Forty a year are wanted of a removable cover for the service opening in the back of an indoor purge cabinet, which also lets in cooling air while keeping fingers away from mains parts. From the opening's centre, the opening is 250 mm wide and 400 high with 10 mm corner radii, and the panel round it has M4 threads at ±134 sideways, at mid-height and 200 above and below; a gas fitting comes within 149 mm on one side, and an extract tube's lower edge is 235 above. A fan and the building's extract together draw up to 110 m³/h through the cabinet, past a gas panel behind the upper half of the opening and an electrical panel behind the lower half.

This cover carries no load, so it is a flat plate of 1.5 mm stainless 304, laser-cut, brushed and passivated. The laser cuts the outline, screw holes and vents in one go.

It measures 286 × 436 mm and laps the opening by 18 mm all round. The 4.5 mm screw holes then lie in the middle of the side laps, 9 mm from either edge, and the plate stays clear of the gas fitting and the extract tube.

Air enters through 64 slots of 40 × 4 mm, about 10,000 mm² in all. Even if the whole 110 m³/h came this way, it would pass at 0.0306 / 0.010 = 3 m/s. The slots are too narrow for a finger.

They form two fields, 150 mm above and below the centre, so that each panel gets air from behind.

The model, in CadQuery:

```python
"""Rear hatch."""

import cadquery as cq

SHEET = 1.5
HATCH = (250, 400)
HATCH_LAP = 18
HATCH_HOLES = [(i * (HATCH[0] + HATCH_LAP) / 2, k * HATCH[1] / 2) for i in (-1, 1) for k in (-1, 0, 1)]
VENT_SLOT, VENT_PITCH, VENT_COUNT, VENT_FIELDS = (40, 4), (50, 10), (4, 8), (-150, 150)
CLEAR = {3: 3.4, 4: 4.5, 5: 5.5, 6: 6.6, 8: 9, 16: 17.5}


def grown(size, by):
    return size[0] + by, size[1] + by


hatch = (
    cq.Workplane("XY")
    .box(*grown(HATCH, 2 * HATCH_LAP), SHEET, centered=(True, True, False))
    .edges("|Z")
    .fillet(6)
    .faces(">Z")
    .workplane(origin=(0, 0, 0))
    .pushPoints(HATCH_HOLES)
    .hole(CLEAR[4])
)

for y in VENT_FIELDS:
    vents = (
        cq.Workplane("XY", origin=(0, y, 0))
        .rarray(*VENT_PITCH, *VENT_COUNT)
        .slot2D(*VENT_SLOT)
        .extrude(SHEET)
    )
    hatch = hatch.cut(vents)

result = hatch
```
